Staff read a power unit's load from two lit digits behind its front wall, through an opening 25.6 mm wide and 19.6 mm high. The part closes that opening against dust and fingers and must leave the digits easy to read. The display's face fills the opening and lies 0.1 mm behind the wall's outer surface. From the opening's centre, an indicator lamp's 3.8 mm hole lies 21 mm to one side and 4 mm lower, and the flat wall ends 15 mm above. Indoor use; 4,000 pieces a year.

With the display only 0.1 mm behind the wall, anything set into the opening would have no room. The window therefore lies on the outside, as a clear polycarbonate film 0.5 mm thick. It needs little stiffness of its own, because a pressing finger bends it 0.1 mm and then the display supports it.

At 31 × 25 mm it overlaps the opening by 2.7 mm all round. That rim carries the adhesive, about 270 mm², and stays out of the digits' view. The edge next to the lamp stops 3.6 mm short of the lamp's hole.

A steel-rule die cuts the outline in one stroke. Corners of 1.5 mm radius catch less on a sleeve or cloth than square ones.

The model, in CadQuery:

```python
"""Window."""

import cadquery as cq

WINDOW, WINDOW_T, STICKER_R = (31, 25), 0.5, 1.5
size = WINDOW
thick = WINDOW_T

film = (
    cq.Workplane("XY")
    .rect(*size)
    .extrude(thick)
    .edges("|Z")
    .fillet(STICKER_R)
)

result = film
```
